At the far end of an indoor actuator, a ball screw's 10 × 26 × 8 bearing needs a seat that lets it move lengthwise as the screw warms, and the same part must stop a runaway carriage: 3,300 N along +x at the screw's axis, z 41 above the frame's underside. Taking x from the face toward the carriage, the bearing lies at x 6 to 14, and a ring-shaped buffer snaps in from the front with a 22 mm neck, 5 mm long, and a barb that catches 2.7 mm behind the face. The frame ends at x 18 and has a seat at z 7.5, 63 mm wide, with M4 threads at x −4 and 4 mm dowels at x 12, both at y ±25; below z 24 moving parts come as near as x −11, a roof is screwed on at z 62 (M4 at x 8, y ±15), and 1,500 are needed a year.

The crash load decides the foot. It acts 33.5 mm above the seat and tips the part about its rear edge. A toe 10 mm long brings the two screws 22 mm ahead of that edge, so each takes 3,300 × 33.5 / 22 / 2 = 2.5 kN, half the proof load of a class 8.8 M4 screw. The toe stops 1 mm short of the moving parts.

The foot is 62 mm wide, so screws and dowels stand beside the 42 mm body, where a key reaches them. The dowels sit in cross slots: they take the push, and the part can still shift sideways to the screw's line before it is tightened.

The bearing's bore is 15.5 mm deep from the back for an 8 mm bearing, which leaves it free to slide. The 2.5 mm lip that remains in front has a 22 mm hole, behind which the buffer's barb catches. It is milled from 6061-T6 bar, with both bores cut in one set-up.

The part in FreeCAD (millimetres):

```python
"""Free support. The bearing floats in its bore; the smaller bore takes the stopper's neck."""

import FreeCAD as App
import Part
from FreeCAD import Vector
from math import radians, tan

PITCH = {2: 0.4, 2.5: 0.45, 3: 0.5, 4: 0.7, 5: 0.8, 6: 1.0}
CLEAR = {2: 2.4, 2.5: 2.9, 3: 3.4, 4: 4.5, 5: 5.5}
DRILL_POINT = 140
LEAD_IN = 0.5
LENGTH = 530
AXIS_Z = 41  # screw and motor
SEAT_Z = 7.5
COVER_SCREW_XS, COVER_SCREW_Y = (211.5, 520), 15
COVER_TAP = (4, 8, 10)
RAIL_W = 42
SUPPORT_W, SUPPORT_TOP_Z, FOOT_Z = RAIL_W, 62, 21
FREE_BEARING = (10, 26, 8)
FREE_L, FREE_FOOT_W, FREE_TOE = 18, 62, 10  # the toe gives its screws the lever for a crash
FREE_X = LENGTH - FREE_L
FREE_SCREWS = [(-4, s * 25) for s in (-1, 1)]
FREE_DOWELS = [(12, s * 25) for s in (-1, 1)]
DOWEL_D = 4
DOWEL_SLIP = 0.06
DOWEL_SLOT_L = 5
EDGE = 0.3
STOPPER_SEAT_D = 22
STOPPER_SEAT_L = 2.5
FREE_BORE_DEPTH = FREE_L - STOPPER_SEAT_L

X = Vector(1, 0, 0)


def block(xs, ys, zs):
    return Part.makeBox(xs[1] - xs[0], ys[1] - ys[0], zs[1] - zs[0], Vector(xs[0], ys[0], zs[0]))


def centred(size):
    return -size / 2, size / 2


def drilled(d, depth, top):
    """A blind hole with its drill point, down from top."""
    point = d / 2 / tan(radians(DRILL_POINT / 2))
    hole = Part.makeCylinder(d / 2, depth, top - Vector(0, 0, depth))
    return hole.fuse(Part.makeCone(0, d / 2, point, top - Vector(0, 0, depth + point)))


def tapped(size, thread, depth, top):
    hole = drilled(size - PITCH[size], depth, top)
    return hole.fuse(Part.makeCylinder(size / 2, thread, top - Vector(0, 0, thread)))


def bored(d, depth, mouth, lead_in=LEAD_IN):
    """A flat-bottomed seat with a lead-in."""
    seat = Part.makeCylinder(d / 2, depth, mouth - X * depth, X)
    return seat.fuse(Part.makeCone(d / 2, d / 2 + lead_in, lead_in, mouth - X * lead_in, X))


def dowel_slot(x, y):
    r = (DOWEL_D + DOWEL_SLIP) / 2
    h = DOWEL_SLOT_L / 2 - r
    a, b = Vector(x + r, y + h, SEAT_Z), Vector(x - r, y + h, SEAT_Z)
    c, d = Vector(x - r, y - h, SEAT_Z), Vector(x + r, y - h, SEAT_Z)
    outline = Part.Wire([
        Part.Arc(a, Vector(x, y + h + r, SEAT_Z), b).toShape(),
        Part.LineSegment(b, c).toShape(),
        Part.Arc(c, Vector(x, y - h - r, SEAT_Z), d).toShape(),
        Part.LineSegment(d, a).toShape(),
    ])
    return Part.Face(outline).extrude(Vector(0, 0, FOOT_Z - SEAT_Z))


support = block((0, FREE_L), centred(SUPPORT_W), (SEAT_Z, SUPPORT_TOP_Z))
foot = block((-FREE_TOE, FREE_L), centred(FREE_FOOT_W), (SEAT_Z, FOOT_Z))
support = support.fuse(foot).removeSplitter()

holes = [
    bored(FREE_BEARING[1], FREE_BORE_DEPTH, Vector(FREE_L, 0, AXIS_Z)),
    Part.makeCylinder(STOPPER_SEAT_D / 2, FREE_L, Vector(0, 0, AXIS_Z), X),
]

# Screw holes and dowel slots through the support's foot, and the top cover's threads.
for x, y in FREE_SCREWS:
    holes.append(Part.makeCylinder(CLEAR[4] / 2, FOOT_Z - SEAT_Z, Vector(x, y, SEAT_Z)))
for x, y in FREE_DOWELS:
    holes.append(dowel_slot(x, y))
for s in (-1, 1):
    top = Vector(COVER_SCREW_XS[1] - FREE_X, s * COVER_SCREW_Y, SUPPORT_TOP_Z)
    holes.append(tapped(*COVER_TAP, top))

for hole in holes:
    support = support.cut(hole)
support = support.removeSplitter()

# the dowel slots' edges on the seat
slot_edges = [
    e for e in support.Edges
    if e.BoundBox.ZMax < SEAT_Z + 0.01 and abs(e.CenterOfMass.x - FREE_DOWELS[0][0]) < DOWEL_D
]
result = support.makeChamfer(EDGE, slot_edges)
Part.show(result)
```
